In each slot of a motor's stator lie two coils of different phases, and something must shut the slot toward the rotor and keep the two apart. From the shaft axis, the slot's mouth is 3 wide at 26, the space under the tooth tips opens to 7.1 at 27.2, and the floor is at 39.2. A 0.25 mm liner, 86 long, covers the walls and laps under the tips. The coils start 28.4 out along their teeth and stand 2 mm apart at the closest. The piece goes in endwise after winding and is then varnished in; the winding trips at 150 °C. With twelve slots a motor, 24,000 are used a year.

One T-shaped section does both jobs and is the same along its whole length, so it is extruded and sawn. Glass-filled PBT stays stiff enough to be pushed through the slot.

The head fills the wedge-shaped space under the tooth tips. It is about 7 wide against a mouth of 3, so it can't drop into the air gap, and it presses the liner's lips down on the steel. It keeps 0.1 mm from the coils.

The blade is 1 mm thick in the 2 mm between the coils, which leaves about 0.5 on each side for uneven turns. It reaches to within 0.1 of the liner on the slot's floor, so no wire can cross behind it. At 88 long the piece stands 1 mm out of the liner at both ends. Most corners are rounded to 0.3.

The model, in build123d:

```python
"""Slot wedge."""

import math
from build123d import *

STATOR_BORE = 50
SLOTS = 12
SHEET_T = 0.5
SHEETS = 160
STACK_L = SHEET_T * SHEETS
TOOTH_W, SLOT_FLOOR, SLOT_MOUTH, TIP_ROOT, TIP_LAND = 7.2, 39.2, 3, 27.2, 26
INSULATOR_T = 3
LINER_T, LINER_BEND_R, LINER_L = 0.25, 0.6, STACK_L + 2 * INSULATOR_T
WEDGE_BLADE_T, WEDGE_PLAY, WEDGE_PROUD = 1, 0.1, 1  # the head shuts the slot, the blade parts its two phases
COIL_FROM = 28.4


def outline(corners, plane=Plane.XY):
    """A sketch through corners (u, v), or (u, v, radius) where they are rounded."""
    with BuildSketch(plane) as sketch:
        Polygon(*[c[:2] for c in corners], align=None)
        for u, v, radius in (c for c in corners if len(c) == 3):
            fillet(sketch.vertices().sort_by_distance((u, v, 0))[0], radius)
    return sketch.sketch


def slot_corners():
    """One slot, centred on +X: from the bore up one tooth, across the floor and back."""
    half = 180 / SLOTS
    flank_end = (SLOT_FLOOR - TOOTH_W / 2 * math.sin(math.radians(half))) / math.cos(math.radians(half))
    root, end = (Vector(along, -TOOTH_W / 2).rotate(Axis.Z, half) for along in (TIP_ROOT, flank_end))
    side = [(STATOR_BORE / 2 - 1, SLOT_MOUTH / 2), (TIP_LAND, SLOT_MOUTH / 2, 0.3), (root.X, root.Y, 0.3), (end.X, end.Y, LINER_BEND_R + LINER_T)]
    return [(c[0], -c[1], *c[2:]) for c in side] + side[::-1]


def liner_path():
    """The outside of a slot liner: from the slot's mouth under one tooth tip, up that tooth, across the floor and back."""
    mouth, root, end = (Vector(c[:2]) for c in slot_corners()[1:4])
    side = [mouth + (root - mouth).normalized() * 0.2, root, end]
    return [(p.X, p.Y) for p in side] + [(p.X, -p.Y) for p in reversed(side)]


def wedge_profile():
    """A head that lies on the liner's lips and under both coils, and a blade between them."""
    lip, root = (Vector(u, -v) for u, v in liner_path()[:2])
    along, half, back = (root - lip).normalized(), 180 / SLOTS, COIL_FROM - WEDGE_PLAY
    inward = along.rotate(Axis.Z, -90) * LINER_T
    toe, heel = lip + inward, root + inward - along * LINER_BEND_R
    wing = Vector(back, -TOOTH_W / 2 - LINER_T - WEDGE_PLAY).rotate(Axis.Z, half)
    neck = (back - WEDGE_BLADE_T / 2 * math.sin(math.radians(half))) / math.cos(math.radians(half))
    side = [(toe.X, toe.Y, 0.3), (heel.X, heel.Y), (wing.X, wing.Y, 0.3), (neck, WEDGE_BLADE_T / 2, 0.3), (SLOT_FLOOR - LINER_T - WEDGE_PLAY, WEDGE_BLADE_T / 2, 0.3)]
    return outline([(c[0], -c[1], *c[2:]) for c in side] + side[::-1])


with BuildPart() as wedge:
    extrude(wedge_profile(), LINER_L + 2 * WEDGE_PROUD, dir=(0, 0, 1))

result = wedge.part
```
